Greased pivot pins on a robot's running gear sit in mud and snow, and dirt on the grease nipple gets pumped into the bearing. A cover is needed that comes off by hand for greasing and goes back without tools. From the plate's face outward, the pin's head has a round collar, 30 mm across and 2 mm high, then a hexagon 24 mm across flats up to 8 mm. The nipple stands 10.5 mm above that, with a head 6.5 mm across. A turning tyre passes 33 mm from the pin's axis. Grease touches the inside. 2,400 a year.

A part that grips, seals and pulls off by hand can be one piece of rubber. I choose NBR because it withstands grease, and mould it.

The outside is a dome 50 mm across and 22 mm high. It has no edge for mud to catch on, and it clears the tyre by 8 mm. The open rim lies on the plate.

The inside follows the pin. Round the collar there is 0.5 mm of room, so the rim can seat. The hexagonal pocket is 23.7 mm across flats, 0.3 mm less than the head, and is stretched over it. A cone leads the nipple into a 6.2 mm bore, which grips its head by the same 0.3 mm. So the cap holds at two places. Above the nipple 3 mm of rubber remain. The inside narrows all the way up, so the cap draws straight off the mould's core.

CAD program (CadQuery, mm):

```python
"""Pivot cap. Its rim is z = 0, like the underside of the pin's head."""

import math

import cadquery as cq

PIN_HEAD = (30, 8)
PIN_FLATS = 24
PIN_COLLAR = 2
CAP_D, CAP_H = 50, 22  # a rubber dome keeps mud off each pin's head and nipple, and pulls off for greasing
CAP_GRIP, CAP_ROOM, NIPPLE_HEAD, NIPPLE_H = 0.3, 0.5, 6.5, 10.5  # it is stretched over the hexagon and the nipple's head


def pivot_dome():
    ball = (CAP_D**2 / 4 + CAP_H**2) / (2 * CAP_H)
    upper = cq.Workplane("XY").box(3 * ball, 3 * ball, 2 * ball, centered=(True, True, False))
    return cq.Workplane("XY").sphere(ball).translate((0, 0, CAP_H - ball)).intersect(upper)


def hexagon(flats, height, z=0):
    corners = flats / math.cos(math.pi / 6)
    return cq.Workplane("XY", origin=(0, 0, z)).polygon(6, corners).extrude(height)


top = PIN_HEAD[1]
neck = (NIPPLE_HEAD - CAP_GRIP) / 2
collar = cq.Workplane("XY").circle(PIN_HEAD[0] / 2 + CAP_ROOM).extrude(PIN_COLLAR + CAP_ROOM)
nipple = (
    cq.Workplane("XZ")
    .polyline([
        (0, top),
        (NIPPLE_HEAD, top),
        (neck, top + NIPPLE_HEAD),
        (neck, top + NIPPLE_H + CAP_ROOM),
        (0, top + NIPPLE_H + CAP_ROOM),
    ])
    .close()
    .revolve(360, (0, 0), (0, 1))
)

result = (
    pivot_dome()
    .cut(collar)
    .cut(hexagon(PIN_FLATS - CAP_GRIP, top + CAP_ROOM))
    .cut(nipple)
)
```
